On top of a drone's pod an opening lets the recovery parachute out, and it needs a cover that the parachute's 2 kN spring can throw off. Take the opening's front edge as zero: it runs 250 mm aft and up to 176 mm to each side. The wing ends 30 mm ahead, the engine cowl begins at 270, and a pusher propeller 1 m across turns at about 1000. The pod there is 510 mm wide with a rounded back. Two M4 nuts are set in the pod's shell at 125 mm aft, 195 to each side and about 87 below the crown. Two 6 mm bridle cords enter side by side at 30 mm. Top speed is 180 km/h, in rain; 40 covers a year.

The cover must stay on in flight and go at once when the spring fires. It covers about 0.12 m², so even the full dynamic pressure of 1.53 kPa lifts it with only 184 N. Two nylon M4 screws that break at 350 N each hold 700 N, and the spring brings 2 kN. There is room on both sides.

I form it from 3 mm polycarbonate over a tool, to the pod's own shape with a 0.3 mm gap. On the ground rain runs off its lap: 20 mm in front, 16 behind, and the sides come down well below the opening. In flight the front lap alone isn't tight: its edge faces the wind, whose 1.53 kPa can push water 156 mm up, and the gap is open. So before flight I tape that edge, under the cords that come in from ahead, with a strip of polyethylene film, not soft PVC, whose plasticiser cracks polycarbonate. The tape peels at about 0.3 N/mm, so its 0.5 m adds 150 N to the screws' 700, and the spring's 2 kN still throws the lid off. The sheet is 286 mm long, which leaves 10 mm to the wing and 4 to the cowl. The screws' holes are countersunk, so the heads lie flush.

A 16 mm hole lets both cords in. Left open it would let rain in too, for the cords fill only 57 of its 201 mm². Once the lid is on, I stop the hole round the cords with a soft putty that is safe on polycarbonate, as many oily ones aren't. Its rim has no slit, so the lid stays threaded on the bridle after it flies off. It isn't lost, but a test must show that it clears the canopy and the propeller behind it.

The part in CadQuery (millimetres):

```python
"""Parachute lid. x runs aft from the drone's nose, and the opening's front edge lies at x = 2290; y points right, z up."""

import math
import cadquery as cq

LAP = 0.3
SIDES = (-1, 1)  # left, right
CLEAR = {3: 3.4, 4: 4.5, 5: 5.5, 6: 6.6, 8: 9, 10: 11, 12: 13}
SHELL = 3
PARTING, SHELL_DRAFT = 435, 0.045
POD_ROWS = [  # x, half width, bottom, top, widest line, fullness above and below it
    (0, 0, PARTING, PARTING, PARTING, 2, 2), (50, 104, 348, 560, PARTING, 2.1, 2.2), (120, 154, 308, 620, PARTING, 2.2, 2.3),
    (250, 203, 277, 682, PARTING, 2.3, 2.7), (400, 232, 264, 721, PARTING, 2.5, 3), (600, 250, 259, 749, PARTING, 2.6, 3.2),
    (900, 255, 259, 762, PARTING, 2.6, 3.3), (1500, 255, 263, 764, PARTING, 2.6, 3.3), (1900, 255, 264, 778, PARTING, 2.6, 3.3),
    (2260, 255, 270, 802, PARTING, 2.6, 3.2), (2560, 253, 286, 808, PARTING, 2.6, 3.1), (2750, 246, 318, 806, 470, 2.5, 2.8),
    (2950, 217, 375, 784, 535, 2.3, 2.4), (3110, 163, 442, 748, 585, 2.1, 2.1), (3180, 134, 470, 730, 598, 2, 2)]
COWL_X = 2560
LID_X, LID_Z, LID_SCREW = (2270, 2556), 700, (2415, 45)
CSK_SINK = 0.3  # of the flush screws' heads
CSK_LEAD = 2  # the countersinks' cones start this far outside the surface


def polar(radius, degrees):
    return radius * math.cos(math.radians(degrees)), radius * math.sin(math.radians(degrees))


def mix(pair, share):
    return pair[0] + (pair[1] - pair[0]) * share


def flowing(rows, x):
    """The row at x, on curves through the given rows that never overshoot."""
    rates = [[(v - u) / (b[0] - a[0]) for u, v in zip(a[1:], b[1:])] for a, b in zip(rows, rows[1:])]
    slopes = [rates[0], *([2 * p * q / (p + q) if p * q > 0 else 0 for p, q in zip(a, b)] for a, b in zip(rates, rates[1:])), rates[-1]]
    k = min(max(sum(r[0] <= x for r in rows) - 1, 0), len(rows) - 2)
    h = rows[k + 1][0] - rows[k][0]
    t = (x - rows[k][0]) / h
    return [(1 + 2 * t) * (1 - t) ** 2 * a + t * (1 - t) ** 2 * h * p + t * t * (3 - 2 * t) * b + t * t * (t - 1) * h * q
            for a, b, p, q in zip(rows[k][1:], rows[k + 1][1:], slopes[k], slopes[k + 1])]


def oval(degrees, fullness):
    c, s = polar(1, degrees)
    reach = (abs(c) ** fullness + abs(s) ** fullness) ** (-1 / fullness)
    return c * reach, s * reach


def curve(points):
    return cq.Edge.makeSpline(points, parameters=list(range(len(points))))


NOSE_ROWS = [(math.sqrt(r[0]), *r[1:]) for r in POD_ROWS]  # over the root of x, which rounds the nose


def pod_row(x):
    return flowing(NOSE_ROWS, math.sqrt(x))


def pod_surface(x, angle):
    half, bottom, top, mid, above, below = pod_row(x)
    upper = math.sin(math.radians(angle)) > 0
    c, s = oval(angle, above if upper else below)
    z = mid + s * (top - mid if upper else mid - bottom)
    draft = SHELL_DRAFT * abs(z - mid) * math.exp(-abs(z - mid) / 100) * min(max((COWL_X - x) / 80, 0), 1) ** 2  # beside the parting line
    return cq.Vector(x, c * (half - draft * half / POD_ROWS[6][1]), z)


def pod_normal(x, angle):
    along = pod_surface(x + 0.2, angle) - pod_surface(x - 0.2, angle)
    return (pod_surface(x, angle + 0.01) - pod_surface(x, angle - 0.01)).cross(along).normalized()


def pod_point(x, angle, off):
    """The point of the section at x on the surface that lies off outside the pod's; angle 0 is the right side, 90 the top."""
    n = pod_normal(x, angle)
    return pod_surface(x, angle) + cq.Vector(0, n.y, n.z) * (off / (1 - n.x ** 2))


def pod_arc(x, off):
    points = [pod_point(x, k * 7.5, off) for k in range(25)]
    for k in (0, -1):
        points[k] = cq.Vector(x, points[k].y, pod_row(x)[3])
    return points


def stations(x0, x1):
    count = max(round(1.98 * (math.sqrt(x1) - math.sqrt(x0))), round((x1 - x0) / 20), 6)
    return [mix((math.sqrt(x0), math.sqrt(x1)), k / count) ** 2 for k in range(count + 1)]


def pod_half(x0, x1, outer, inner):
    """The upper half of the pod: a shell between two offsets."""
    wires = []
    for x in stations(x0, x1):
        a, b = pod_arc(x, outer), pod_arc(x, inner)
        wires.append(cq.Wire.assembleEdges([
            cq.Edge.makeLine(b[0], a[0]), curve(a), cq.Edge.makeLine(a[-1], b[-1]), curve(b[::-1])]))
    return cq.Solid.makeLoft(wires)


def pod_spot(x, angle, side, off=0.0):
    """A point off the pod's surface on that side, and the way out there."""
    angle = angle if side > 0 else 180 - angle
    n = pod_normal(x, angle)
    return pod_surface(x, angle) + n * off, n


above_lid_z = cq.Workplane("XY", origin=(-10, -300, LID_Z)).box(3310, 600, 900 - LID_Z, centered=False)
lid = cq.Workplane(obj=pod_half(*LID_X, LAP + SHELL, LAP)).intersect(above_lid_z)  # its front edge is taped over before flight

for side in SIDES:
    spot, out = pod_spot(*LID_SCREW, side, LAP + SHELL)
    lid = (
        lid.copyWorkplane(cq.Workplane(cq.Plane(origin=spot + out * CSK_LEAD, normal=out)))
        .pushPoints([(0, 0)])
        .cskHole(CLEAR[4], 8.96 + 2 * CSK_SINK + 2 * CSK_LEAD, 90, depth=2 * SHELL + CSK_LEAD)
    )

# the last lets the bridle in, and is stopped with putty round the cords
result = (
    lid.copyWorkplane(cq.Workplane("XY", origin=(LID_X[0] + 50, 0, 830)))
    .pushPoints([(0, 0)])
    .hole(16, 40)
)
```
